The head's yoke hangs on a kingpin by two horizontal ears and carries a fixed spindle on which the suction frame turns. This part joins the ears to the spindle.

The ears' facing sides are 128 mm apart and two side webs' facing sides 112 mm apart, both centred on the spindle. The spindle is 45 mm in diameter and comes through from the kingpin side. Its flange is 94 mm across and 12 mm thick, seats 260 mm from the kingpin's axis, and takes four M10 screws on a 70 mm circle, at 45° to the ears. In front, a ring 55 mm across sits on the plate round the spindle and takes the thrust of its bearings. A 105 mm hub turns 1 mm ahead of the plate, so nothing else may stand out there.

The pane weighs 5.9 kN and acts 189 mm ahead of the flange's seat. Painted, used outdoors. 200 a year.

The spindle brings in 5.9 × 0.189 = 1.1 kN·m, which tries to tip its flange off. Taken about the flange's edge, the two worst screws pull about 7 kN each. That asks for deep threads and a stiff seat, so I use 20 mm S355 plate: an M10 screw can have up to twice its diameter of thread.

The outline is 112 × 128 mm, which fills the box between ears and webs. It can be welded to all four, and the load leaves on every side.

The blank is laser-cut. The spindle's seat, 45.05 mm, is bored after welding, because the heat of four welds would pull a finished bore out of square with the kingpin. The four screw holes are tapped then too. The bore alone doesn't hold the spindle square: 0.05 mm of play over 20 mm lets it lean 0.14°, and the flange follows the plate's face, which the welds pull as well. So both faces are skimmed square to the bore in the same clamping, 96 mm across at the back for the flange and 108 mm in front for the ring and the hub.

The model, in FreeCAD:

```python
"""Yoke plate. The spindle's flange seats on z = 0, 260 from the kingpin's axis; z runs forward, y from ear to ear."""

from math import cos, radians, sin
import FreeCAD as App
import Part
from FreeCAD import Vector

HEAVY_PLATE = 20
LEAD_IN = 0.5  # chamfer of a reamed hole
PIN_PLAY = 0.05
FORK_PLAY = 2  # in a welded fork, for the stock's scatter, the weld's pull and the paint
BUSH_FLANGE = (56, 3)
BLOCK = (60, 80, 120)
EAR_V = BLOCK[2] / 2 + BUSH_FLANGE[1] + FORK_PLAY / 2
YOKE_HALF = 56
SPINDLE_BEARING = (45, 75, 20)
SPINDLE_PCD = 70


def polar(r, angle, centre=(0, 0)):
    return centre[0] + r * cos(radians(angle)), centre[1] + r * sin(radians(angle))


def circle_of(d, count, first=0):
    return [polar(d / 2, first + 360 * k / count) for k in range(count)]


def holes(shape, d, *points):
    """Through holes along z."""
    return shape.cut([Part.makeCylinder(d / 2, 1000, Vector(x, y, -500)) for x, y in points])


def lead_in(shape, d):
    """Both mouths of each round hole of that size."""
    mouths = [e for e in shape.Edges if isinstance(e.Curve, Part.Circle) and e.isClosed() and abs(2 * e.Curve.Radius - d) < 1e-6]
    return shape.makeChamfer(LEAD_IN, mouths)


def seats(shape, d, *points):
    """Reamed holes along z."""
    return lead_in(holes(shape, d, *points), d)


SPINDLE_HOLES = circle_of(SPINDLE_PCD, 4, 45)

p = Part.makeBox(2 * YOKE_HALF, 2 * EAR_V, HEAVY_PLATE, Vector(-YOKE_HALF, -EAR_V, 0))
p = seats(p, SPINDLE_BEARING[0] + PIN_PLAY, (0, 0))
p = holes(p, 10, *SPINDLE_HOLES)

result = p
Part.show(result)
```
